- Keeps the windings of a stepper motor off its iron, one from each end of the stator.
- Datum: the stator's end face, on the motor's axis.
- Stator: 32.5 mm long, eight poles 5.6 mm wide. The slots run from 18.3 to 24.5 mm from the axis.
- Each pole gets 54 turns of 0.44 mm wire, from a needle that enters through the bore. The coil's ends build up 3.4 mm.
- At the rear end a circuit board with two 1.6 mm holes at (±9.57, 23.10) mm must stay 1 mm clear of the coils. Its joints stand out 0.8 mm.
- End covers: an eight-sided room 51.4 mm across, 8 mm deep in front and 13.5 mm behind. The bearing bosses inside reach 17.3 mm from the axis.
- 24 V, 2 A, warm windings.
- 12,000 a year.

Warm coils pull hard on thin walls, so the material is glass-filled nylon. It is moulded in a plain two-plate tool that parts on the stator's face.

Slot liners 1.2 mm thick reach 16 mm in. From both ends that covers all but 0.5 mm in the middle, so one shape serves both. They thin toward their tips with the draft, and have 0.1 mm of play in the slots.

A 1 mm end plate lies on the poles. Fences 4.4 mm high, level with the coils, keep the wire off the rotor. They are 13.4 mm wide, which leaves the needle a slit of 1.7 mm between neighbours.

Two posts and the outer rim rise to 6.2 mm. The board then lies 1.8 mm above the coils: 0.8 for its joints and 1 clear. Pegs of 1.4 mm locate it. The front piece has them too, unused, and at 7.7 mm they still fit the 8 mm room.

The model, in FreeCAD:

```python
"""Insulator."""

import math
import FreeCAD as App
import Part
from FreeCAD import Vector

POLES = 8
POLE_W, SHOE_BACK, SLOT_BOTTOM = 5.6, 18.3, 24.5
LINER_T, LINER_L, LINER_PLAY, LINER_DRAFT, END_T, RIM_T = 1.2, 16, 0.1, 0.5, 1, 1.3
LINER_IN = LINER_PLAY + LINER_T
FENCE_T = 1.2
FENCE_W = 13.4
FENCE_H = 4.4
RIM_H = FENCE_H + 1.8  # the board's joints are clipped to 0.8 mm, and stand 1 mm clear
PEG_RADIUS = 25
PEG_POST_D = 2.4
PEG_D = 1.4
PEG_L = 1.5
PEGS = [(s * PEG_RADIUS * math.sin(math.pi / POLES), PEG_RADIUS * math.cos(math.pi / POLES)) for s in (-1, 1)]


def polar(radius, degrees):
    return (radius * math.cos(math.radians(degrees)), radius * math.sin(math.radians(degrees)))


def slope(degrees):
    return math.tan(math.radians(degrees))


def octagon(across):
    radius = across / 2 / math.cos(math.pi / 8)
    return [polar(radius, 22.5 + 45 * i) for i in range(8)]


def rectangle(x, length, width):
    """A rectangle centred on the X axis at x."""
    return [(x + i * length / 2, j * width / 2) for i, j in ((-1, -1), (1, -1), (1, 1), (-1, 1))]


def wire(points, z):
    return Part.makePolygon([Vector(x, y, z) for x, y in points + points[:1]])


def prism(points, height):
    return Part.Face(wire(points, 0)).extrude(Vector(0, 0, height))


def loft(bottom, z_bottom, top, z_top):
    return Part.makeLoft([wire(bottom, z_bottom), wire(top, z_top)], True, True)


def around(shape):
    """Copies of the shape at every pole."""
    return [shape.rotated(Vector(0, 0, 0), Vector(0, 0, 1), i * 360 / POLES) for i in range(POLES)]


def slot_side(inset, shoe):
    """Half a winding slot beside the pole on +X: from the shoe's tip to the slot's middle, moved in by inset."""
    bottom = SLOT_BOTTOM - inset
    return [(SHOE_BACK + inset, shoe / 2), (SHOE_BACK + inset, POLE_W / 2 + inset), (bottom, POLE_W / 2 + inset), (bottom, bottom * slope(180 / POLES))]


def mirrored(points):
    """The same points on the other side of the slot's middle, in reverse."""
    c, s = polar(1, 360 / POLES)
    return [(x * c + y * s, x * s - y * c) for x, y in reversed(points)]


def slot_outline(inset, shoe, mouth):
    side = [(mouth, shoe / 2), *slot_side(inset, shoe)]
    return side + mirrored(side[:-1])


def liner(thinner):
    outer, inner = slot_side(LINER_PLAY + thinner, FENCE_W), slot_side(LINER_IN - thinner, FENCE_W)
    outer, inner = ([(side[0][0], side[0][1] - thinner), *side[1:]] for side in (outer, inner))
    return outer + mirrored(outer[:-1]) + (inner + mirrored(inner[:-1]))[::-1]


rim_in = 2 * (SLOT_BOTTOM - LINER_IN)
rim_out = rim_in + 2 * RIM_T

# end plate over the poles, out to the back iron
plate = prism(octagon(rim_out), END_T)
plate = plate.cut(prism(octagon(2 * (SHOE_BACK + LINER_IN - FENCE_T)), END_T))
plate = plate.cut(around(prism(slot_outline(LINER_IN, FENCE_W, SHOE_BACK - 1), END_T)))

draft = 2 * (RIM_H - END_T) * slope(1)
rim = loft(octagon(rim_out), END_T, octagon(rim_out - draft), RIM_H)
rim = rim.cut(loft(octagon(rim_in), END_T, octagon(rim_in + draft), RIM_H))

# fences that keep the coils off the rotor
fence_x = SHOE_BACK + LINER_IN - FENCE_T / 2
draft = 2 * (FENCE_H - END_T) * slope(1)
fence = loft(rectangle(fence_x, FENCE_T, FENCE_W), END_T, rectangle(fence_x, FENCE_T - draft, FENCE_W - draft), FENCE_H)

slot = loft(liner(0), 0, liner(LINER_L * slope(LINER_DRAFT + 0.02)), -LINER_L)

# posts and pegs for the junction board
posts = []
for x, y in PEGS:
    posts.append(Part.makeCone(PEG_POST_D / 2, PEG_POST_D / 2 - 0.1, RIM_H, Vector(x, y, 0)))
    posts.append(Part.makeCone(PEG_D / 2, PEG_D / 2 - 0.1, PEG_L, Vector(x, y, RIM_H)))

insulator = plate.multiFuse([rim] + around(fence) + around(slot) + posts).removeSplitter()

result = insulator
Part.show(result)
```
